- When a palletizing robot's control fails, its crank swings down and must be caught. This part carries the two elastic blocks that catch it.
- Datum: the centre of its seat, a level cast face on the iron column. Four M10 threads, 18 mm deep, lie there at ±60 mm fore and aft and ±50 mm across.
- Each block is 70 mm across, 90 mm fore and aft, and 40 mm thick. Their centres lie 40 mm to either side of the datum.
- The blocks' seat is 107.5 mm above the datum at its middle and tilts by 10.5°, higher toward the rear.
- Each block is held by two M6 screws, 50 mm apart along the slope, which need 15 mm of thread.
- Crash: 0.9 kJ over both blocks, with a peak of about 190 kN square to the slope, centred some 13 mm up the slope from the blocks' middle.
- 400 a year; damp hall.

A peak of 190 kN calls for solid metal right under the blocks, so I make a short, thick post with a foot.

The whole profile is flame-cut from 150 mm S235 plate. That thickness becomes the width across, just enough for two 70 mm blocks. A flame cut so deep can be 2 mm out of true, so the underside and the slope are cut 3 mm proud and milled. No welds lie in the path of the blow. The post is 90 mm deep, like the blocks, and 190 kN over 90 x 150 mm is 14 MPa on average.

The top is cut at 10.5°, so the blow leans. Its line meets the seat 107.5 x tan 10.5° + 13 / cos 10.5° = 33 mm behind the middle. That raises the stress at the post's rear edge to about 41 MPa, which S235 bears easily. The foot reaches 75 mm each way, so the crash presses it down rather than tipping it.

The foot is 20 mm thick with four 11 mm holes. They lie 15 mm outside the post, which leaves room for the screw heads. Four M6 threads in the slope take the blocks' screws. Profile corners are rounded to 3 mm; the part is tumbled and painted.

The model, in FreeCAD:

```python
"""Crank stop. x points to the rear, y up and z across; the brief's datum is at (0, 0, 75)."""

import math
import FreeCAD as App
import Part
from FreeCAD import Vector

PITCH = {3: 0.5, 4: 0.7, 5: 0.8, 6: 1, 8: 1.25, 10: 1.5, 12: 1.75, 16: 2, 20: 2.5, 24: 3}
CLEAR = {3: 3.4, 4: 4.5, 5: 5.5, 6: 6.6, 8: 9, 10: 11, 12: 13.5, 16: 17.5, 20: 22}
UP, FAR = Vector(0, 0, 1), Vector(0, 1, 0)


def tapped(point, out, size, thread):
    """Blind holes, drilled three pitches past the thread."""
    depth = thread + math.ceil(3 * PITCH[size])
    core = (size - PITCH[size]) / 2
    start = point + out * 2
    major = Part.makeCylinder(size / 2, thread + 2, start, -out)
    return major.fuse(Part.makeCylinder(core, depth + 2, start, -out))


BUMPER_L, BUMPER_W = 70, 90
BUMPER_SCREWS = (-25, 25)
CRANK_STOP_T = 150
CRANK_STOP_H = 107.5
CRANK_STOP_TILT = 10.5
CRANK_STOP_FOOT = 20
CRANK_STOP_HALF = 75
CRANK_STOP_SCREWS = [(x, y) for x in (-60, 60) for y in (-50, 50)]


def cushion_seats():
    """The urethane blocks on a piece, each with its place."""
    tilt = App.Rotation(UP, CRANK_STOP_TILT)
    return [App.Placement(Vector(0, CRANK_STOP_H, z), tilt) for z in (BUMPER_L / 2, CRANK_STOP_T - BUMPER_L / 2)]


rise = BUMPER_W / 2 * math.tan(math.radians(CRANK_STOP_TILT))
foot = [(CRANK_STOP_HALF, 0), (CRANK_STOP_HALF, CRANK_STOP_FOOT), (BUMPER_W / 2, CRANK_STOP_FOOT)]
outline = [*foot, (BUMPER_W / 2, CRANK_STOP_H + rise), (-BUMPER_W / 2, CRANK_STOP_H - rise), *[(-x, y) for x, y in foot[::-1]]]
points = [Vector(x, y, 0) for x, y in outline]
stop = Part.Face(Part.makePolygon(points + points[:1])).extrude(UP * CRANK_STOP_T)
stop = stop.makeFillet(3, [e for e in stop.Edges if e.BoundBox.ZLength > CRANK_STOP_T / 2])

tools = [Part.makeCylinder(CLEAR[10] / 2, CRANK_STOP_FOOT + 4, Vector(x, -2, CRANK_STOP_T / 2 + y), FAR) for x, y in CRANK_STOP_SCREWS]
for seat in cushion_seats():
    out = seat.Rotation.multVec(FAR)
    tools += [tapped(seat.multVec(Vector(x, 0, 0)), out, 6, 15) for x in BUMPER_SCREWS]

result = stop.cut(tools)
Part.show(result)
```
